One side of a drone's nose wheel fork.

- Datum: the middle of the fork crown's side face; x aft, y up.
- Crown: the face is 32 mm long and 20 mm high, with M5 threads at x = ±8, y = 0.
- Wheel axle: an M8 bolt at x = 8, y = −86. It clamps both plates against spacers and bearings.
- The tyre runs 4 mm inside the plate's inner face.
- Load on this side in the hardest landing: an estimated 1,550 N upward at the axle, with half as much pushing aft as the wheel spins up.
- Grass, mud and stones.
- 24 a year, fitted left and right.

All the interfaces lie in one plane, so the plate stays flat and one drawing serves both sides. It is laser-cut from 5 mm 6061, tumbled and anodised. The two dowel holes are cut at 5 mm, milled to 5.8 mm at their true pitch of 18 mm, and reamed to 6 mm last. A reamer alone would follow the laser's holes, which can lie 0.1 mm off, and the plate might not go on its dowels.

The worst place is at the two dowels, 86 mm above the axle. The aft push of 775 N makes 67 N m there, and the upward load, 8 mm to the rear, adds 12. Less the two dowel holes, the 32 mm width has a section modulus of about 540 mm³, which gives some 147 MPa in bending. The upward load also presses on the 100 mm² that the holes leave, and adds 15. The sum of 162 MPa is about 60% of the yield of 6061-T6, 276 MPa.

Two screws alone, at x = ±8, wouldn't hold the joint to the crown. The 79 N m on screws 16 mm apart, with the upward load, puts some 5,700 N on the aft one, and an M5 clamped with 7 kN holds only about 1,400 N by friction. The plate would slip in its 5.5 mm holes, and the screws' threads would take the shear. The axle would move by 2.7 mm if the screws sat in the middle of their holes, and by up to 5.4 mm if they didn't.

So two hardened 6 mm dowels at x = ±9, y = 0 take the load, and the two M5 screws, at x = 0, y = ±5, only clamp. The aft dowel carries some 5,200 N even without friction. That presses on its 6 × 5 mm of plate with 173 MPa, and shears the dowel with 183 MPa, which is little for hardened steel. The screws' 9.5 mm button heads clear each other by 0.5 mm, so they take no washers.

The crown's designer is asked for the same on both side faces: two reamed 6 mm holes at x = ±9, y = 0, in which 16 mm dowels are pressed 11 mm deep, and the M5 threads at x = 0, y = ±5 instead of x = ±8, y = 0. The plate doesn't fit a crown without them.

The top copies the crown's face, 32 × 20 mm, with two 5.5 mm holes for the screws and two of 6 mm for the dowels. From there the plate narrows to 22 mm round the axle, following the moment as it falls. The axle's hole is 8.4 mm, with 6.8 mm of metal round it.

CAD program (CadQuery, mm):

```python
"""Fork plate. X aft and Y up from the crown's middle."""

import cadquery as cq

CLEAR = {2.5: 2.9, 3: 3.4, 4: 4.5, 5: 5.5, 6: 6.6, 8: 8.4}
NOSE_TRAIL = 8
NOSE_TYRE_D = 130
COLLAR_H = 20
CROWN = (32, 52)
CROWN_Z = 141
FORK_T, FORK_SCREW_Y = 5, 5
FORK_DOWEL_D, FORK_DOWEL_X = 6, 9  # reamed; the dowels take the load, the screws only clamp


def either_side(y, z):
    return [(-y, z), (y, z)]


axle, half = (NOSE_TRAIL, NOSE_TYRE_D / 2 - CROWN_Z - COLLAR_H / 2), CROWN[0] / 2
base = cq.Workplane("XY").workplane(offset=-FORK_T / 2)
blade = base.polyline(
    [(-half, 0), (axle[0] - 11, axle[1]), (axle[0] + 11, axle[1]), (half, 0)]
).close().extrude(FORK_T)
boss = base.center(*axle).circle(11).extrude(FORK_T)

result = (
    cq.Workplane("XY")
    .box(2 * half, COLLAR_H, FORK_T)
    .edges("|Z")
    .fillet(3)
    .union(blade)
    .union(boss)
    .faces(">Z")
    .workplane(origin=(0, 0, 0))
    .pushPoints([axle])
    .hole(CLEAR[8])
    .pushPoints([(0, -FORK_SCREW_Y), (0, FORK_SCREW_Y)])
    .hole(CLEAR[5])
    .pushPoints(either_side(FORK_DOWEL_X, 0))
    .hole(FORK_DOWEL_D)
)
```
